In the pad drive of a window robot, a nylon spur gear turns this shaft, and the shaft turns a plastic wheel. Positions are along the shaft from the wheel's centre, outward positive.

- Wheel: 40 teeth, module 1, for a right-hand worm; axes 24.5 mm apart at right angles; one turn here moves it by one tooth.
- Ball bearings 4 × 9 × 4 mm at −17 to −13 and +14 to +18 mm. Their inner rings are 5.6 mm outside, and both must pass over the ends.
- Spur gear: hub from +20.5 to +30.2 mm, bore 3.5 mm.
- Free radius round the worm: 6.3 mm.
- Load: 58 N along the shaft and 51 mN m, either way; peaks 95 N and 84 mN m.
- Speed 2,800 rpm, greased.
- Needed: 200,000 a year.

The wheel's pitch radius is 20 mm, which leaves 4.5 mm for the worm: 9 mm pitch diameter, 11 mm outside, one start with a lead of 3.14 mm. The thread is 16 mm long.

Free-cutting steel suits automatic lathes at this number, and it runs against plastic, so I don't harden it. The 4 mm journals are ground in one holding, to keep both bearings in line.

The thrust goes from 5.5 mm shoulders into the inner rings. At 5.6 mm those rings are just larger, so the shoulders can't rub on the shields. Between worm and shoulders the shaft is 6.2 mm thick.

The gear's seat has to pass through a 4 mm bearing and still hold nylon. It is turned to 3.6 mm and knurled up to 3.85 mm, which bites in the 3.5 mm bore. Torsion there at the peak is 16 × 84/(π × 3.6³) = 9 MPa. Small chamfers on both ends lead the bearings on.

The model, in build123d:

```python
"""Worm shaft. One right-hand start; the groove's middle lies on X at z = 0."""

import math
from build123d import *

WORM_MODULE = 1
WORM_PITCH_D = 9
WORM_BACKLASH = 0.1
FLANK_SLOPE = math.tan(math.radians(20))
WORM_LEAD, WORM_D, WORM_ROOT_D = math.pi * WORM_MODULE, WORM_PITCH_D + 2 * WORM_MODULE, WORM_PITCH_D - 2.5 * WORM_MODULE
WORM_TIP = WORM_LEAD / 2 + WORM_BACKLASH - 2.5 * WORM_MODULE * FLANK_SLOPE
WORM_HALF, WORM_NECK_D, WORM_SHOULDER_D = 8, 6.2, 5.5
WORM_END_D = 3.6
SMALL_BEARING = (4, 9, 4)
INNER_BEARING_X = -17
OUTER_BEARING_X = 14
SHOULDER_T = 1.3
SHAFT_END_X = 30.2
CROSS_X = OUTER_BEARING_X + SMALL_BEARING[2] + SHOULDER_T


def turned(*points):
    """The solid that a profile of (r, z) sweeps round Z."""
    with BuildPart() as part:
        with BuildSketch(Plane.XZ):
            Polygon(*points, align=None)
        revolve(axis=Axis.Z)
    return part.part


def worm_profile():
    """(r, z) of the turned shaft: short journal, worm, long journal and the gear's seat."""
    journal, shoulder, neck, r, end = SMALL_BEARING[0] / 2 + 0.003, WORM_SHOULDER_D / 2, WORM_NECK_D / 2, WORM_D / 2, WORM_END_D / 2
    z0, z1, z2, z3 = INNER_BEARING_X, INNER_BEARING_X + SMALL_BEARING[2], OUTER_BEARING_X, CROSS_X
    return [(journal - 0.3, z0), (journal, z0 + 0.3), (journal, z1), (shoulder, z1), (shoulder, z1 + 1), (neck, z1 + 1), (neck, -WORM_HALF), (r - 0.6, -WORM_HALF), (r, 0.6 - WORM_HALF),
            (r, WORM_HALF - 0.6), (r - 0.6, WORM_HALF), (neck, WORM_HALF), (neck, z2 - 1), (shoulder, z2 - 1), (shoulder, z2), (journal, z2), (journal, z3 - 0.5), (end, z3),
            (end, SHAFT_END_X - 0.3), (end - 0.3, SHAFT_END_X)]


root, top = WORM_ROOT_D / 2, WORM_D / 2 + 0.1
wide = WORM_TIP / 2 + (top - root) * FLANK_SLOPE
with BuildPart() as groove:
    with BuildLine():
        Helix(WORM_LEAD, WORM_LEAD, WORM_PITCH_D / 2)
    with BuildSketch(Plane.XZ):
        Polygon((root, -WORM_TIP / 2), (top, -wide), (top, wide), (root, WORM_TIP / 2), align=None)
    sweep(is_frenet=True)
with BuildPart() as part:
    add(turned((0, INNER_BEARING_X), *worm_profile(), (0, SHAFT_END_X)).rotate(Axis.Z, 90))
    for k in range(-3, 3):
        add(groove.part.moved(Pos(0, 0, k * WORM_LEAD)), mode=Mode.SUBTRACT)

result = part.part
```
